This part holds the outer side of a belt conveyor on a support rail that runs beside it. The conveyor's other side is already fixed when this one is screwed to the rail, and its width scatters by up to 3 mm either way.

Datum: the line where the plane of the conveyor's outer face meets the level of the rail's top.
- Conveyor: an 8 mm slot for M6 nuts, 25 mm above the datum. The side profile covers heights of 8 to 48 mm.
- Rail: 40 mm wide, from 12 to 52 mm out from the face, with a like slot at 32 mm.
- Inverter's plate: at one of the brackets it lies on the rail's outer side, 52 mm out from the face, and rises 29 mm above the rail's top.
- Load: 100 N down at the conveyor's face. Indoors, damp wiping.
- 200 a year.

The rail starts 12 mm out from the conveyor, so the foot has to bridge that gap, which grows to 15 mm on the narrowest conveyor. On 3 mm steel, 45 mm wide, 100 N at 15 mm gives 1.5 Nm on 67.5 mm³, or 22 MPa. S235 carries that easily.

The scatter decides the foot's hole. It is a slot 6.6 mm wide that lets the M6 screw sit 4 mm either way, so the bracket is first drawn up flat against the conveyor and then clamped where it lands. The leg's hole is plain and round.

The foot is 47 mm long, which leaves nearly 8 mm of metal past the slot. The inverter's plate sets that length: on a conveyor 3 mm over width the foot reaches 50 mm out from the nominal face, which leaves 2 mm of air, where a 50 mm foot would hit the plate by 1 mm. The leg is 37 mm high, which leaves nearly 9 mm past its hole.

Both openings are far enough from the bend to be laser-cut in the flat. One bend, tumbling and powder coating finish it.

CAD program (OpenSCAD, mm):

```openscad
// Bracket.

$fn = 96;

TRESTLE_Z = 680;
RAIL_H = 80;
RAIL_YS = [65, 426, 787];
RAIL_TOP = TRESTLE_Z + RAIL_H;
CONVEYOR_Z = 785;
CONVEYOR_OFF = 171;
FRAME_HALF = 158;
BRACKET_W = 45;
BRACKET_T = 3;
BRACKET_H = 37;
BRACKET_L = 47;  // clears the inverter's plate on the widest conveyor
BRACKET_SLIDE = 4;
CLEAR = 6.6;  // M6
CORNER_R = 3;
BEND_R = 2 * BRACKET_T;  // outside of the bend
BRACKET_REACH = RAIL_YS[1] - CONVEYOR_OFF - FRAME_HALF - RAIL_YS[0];
eps = 0.1;

// A leg's outline, rounded at its free end
module panel(length) {
    hull() {
        translate([-BRACKET_W / 2, -eps])
            square([BRACKET_W, eps + length - CORNER_R]);
        for (side = [-1, 1])
            translate([side * (BRACKET_W / 2 - CORNER_R), length - CORNER_R])
                circle(CORNER_R);
    }
}

module foot() {
    difference() {
        mirror([0, 1]) panel(BRACKET_L);
        hull()
            for (slide = [-BRACKET_SLIDE, BRACKET_SLIDE])
                translate([0, -BRACKET_REACH + slide])
                    circle(d = CLEAR);
    }
}

module upright() {
    difference() {
        panel(BRACKET_H);
        translate([0, CONVEYOR_Z - RAIL_TOP])
            circle(d = CLEAR);
    }
}

// The bent sheet from the side, a little long at both ends
module fold() {
    translate([-BRACKET_L - eps, 0])
        square([BRACKET_L + eps - BEND_R, BRACKET_T]);
    translate([-BRACKET_T, BEND_R])
        square([BRACKET_T, BRACKET_H + eps - BEND_R]);
    translate([-BEND_R, BEND_R])
        intersection() {
            difference() {
                circle(BEND_R);
                circle(BEND_R - BRACKET_T);
            }
            translate([0, -BEND_R])
                square(BEND_R);
        }
}

intersection() {
    rotate([90, 0, 90])
        linear_extrude(BRACKET_W + 2 * eps, center = true)
            fold();
    translate([0, 0, -eps])
        linear_extrude(BRACKET_H + 2 * eps)
            foot();
    translate([0, eps, 0])
        rotate([90, 0, 0])
            linear_extrude(BRACKET_L + 2 * eps)
                upright();
}
```
